Inside the differential of a gear hobbing machine, two planet gears pass the table's drive from one side gear to the other at 1:1. Each meshes at 90 degrees with both side gears, which have 20 straight teeth of module 2.5, 11 mm wide. Distances count from the centre where the axes cross: the planet turns on a 12 mm pin from 18 to 38.1 mm, where the pin steps up to an 18 mm shoulder that takes the thrust, and the cage's round wall has a radius of 41 mm. A bought bronze bush, 12 x 14 x 15 mm, is to be pressed into the gear, where it lies from 21 to 36 mm. The drive carries up to 15 N m, shared by both planets, at up to 770 rpm with oil jetted in. At two a machine, 240 are needed yearly.

The planet is an idler, so it is loaded on two sides at once and its bearing matters as much as its teeth.

It has 20 teeth of module 2.5 to match the side gears. At a mean radius of 21.1 mm each mesh carries 15 / (2 x 0.0211) = 355 N. Both meshes push the same way, so the pin takes 710 N, and the bush 710 / (12 x 15) = 4 MPa on average. But the teeth push 21.1 mm from the centre, 7.4 mm inward of the bush's middle, so its inner edge bears about 4 x (1 + 6 x 7.4 / 15) = 16 MPa. Oiled bronze stands that too, though this edge will wear first.

A 22 mm hub extends the gear to 38 mm from the centre. That makes the bore 19 mm long, enough for the whole 15 mm bush, and brings the hub's end to the pin's shoulder with 0.1 mm of play. The hub's corner lies 39.6 mm out, clear of the 41 mm cage wall.

The gear is turned, cut on five axes from 20MnCr5 and case hardened against wear. The 14 mm bore is ground afterwards, so that the pressed bush stays round.

CAD program (CadQuery, mm):

```python
"""Planet."""

import math
import cadquery as cq

BEVEL_BACKLASH = 0.2
HUB_ROOT = 1
BEVEL_TEETH = 20
SMALL_BEVEL = (2.5, 11, 38)
PLANET_BUSH = (12, 14)


def sin(angle):
    return math.sin(math.radians(angle))


def cos(angle):
    return math.cos(math.radians(angle))


def gear_hub(d, face, end):
    """A hub on a gear's face, with a fillet at its root."""
    toe = d / 2 + 1.5 * HUB_ROOT
    bend = HUB_ROOT * (1 - cos(45))
    return (
        cq.Workplane("XZ")
        .moveTo(0, face - 1)
        .lineTo(toe, face - 1)
        .lineTo(toe, face)
        .lineTo(d / 2 + HUB_ROOT, face)
        .threePointArc((d / 2 + bend, face + bend), (d / 2, face + HUB_ROOT))
        .lineTo(d / 2, end)
        .lineTo(0, end)
        .close()
        .revolve(360, (0, 0, 0), (0, 1, 0))
    )


def half_tooth(module, teeth, r, backlash):
    """Half the angle that a 20 degree involute tooth fills at radius r."""
    base, inv = module * teeth / 2 * cos(20), lambda a: math.tan(a) - a
    return math.degrees(
        (math.pi * module / 2 - backlash) / (module * teeth)
        + inv(math.radians(20))
        - inv(math.acos(min(base / r, 1)))
    )


def bevel_back(size):
    """How far a crown's back face lies from the apex."""
    return size[0] * (BEVEL_TEETH / 2 + 1.8 * sin(45))


def bevel_crown(size):
    """Straight mitre teeth on a body that lies above the cone's apex at the origin."""
    (module, face, _), teeth = size, BEVEL_TEETH
    r, cone, virtual = module * teeth / 2, module * teeth / 2 / cos(45), teeth / cos(45)
    inner = 1 - face / cone

    def back(h):
        return (r + h * cos(45), r - h * sin(45))

    def gap(h):
        return 180 / teeth - half_tooth(module, virtual, cone + h, BEVEL_BACKLASH) / cos(45)

    def section(f):
        """The gap between two teeth, square to the pitch cone and scaled by f from the apex."""
        heights = [module * k for k in (-1.2, -0.1, 1.15)]
        left, right = (
            [(side * f * back(h)[0] * math.radians(gap(h)), f * h) for h in heights]
            for side in (-1, 1)
        )
        return (
            cq.Workplane(cq.Plane(origin=(f * r, 0, f * r), xDir=(0, -1, 0), normal=(1, 0, 1)))
            .moveTo(*left[0])
            .threePointArc(left[1], left[2])
            .lineTo(*right[2])
            .threePointArc(right[1], right[0])
            .close()
            .val()
        )

    root, tip = back(-1.2 * module), back(module)
    crown = (
        cq.Workplane("XZ")
        .polyline([
            (0, root[1] * inner),
            (root[0] * inner, root[1] * inner),
            (tip[0] * inner, tip[1] * inner),
            tip,
            back(-1.8 * module),
            (0, bevel_back(size)),
        ])
        .close()
        .revolve(360, (0, 0, 0), (0, 1, 0))
    )
    cutter = cq.Solid.makeLoft([section(f) for f in (inner - 0.08, 1.06)], True)
    cutters = [
        cutter.rotate(cq.Vector(0, 0, 0), cq.Vector(0, 0, 1), (k + 0.5) * 360 / teeth)
        for k in range(teeth)
    ]
    return crown.cut(cq.Workplane("XY").newObject(cutters))


result = (
    bevel_crown(SMALL_BEVEL)
    .union(gear_hub(22, bevel_back(SMALL_BEVEL), SMALL_BEVEL[2]))
    .cut(cq.Workplane("XY").circle(PLANET_BUSH[1] / 2).extrude(SMALL_BEVEL[2]))
)
```
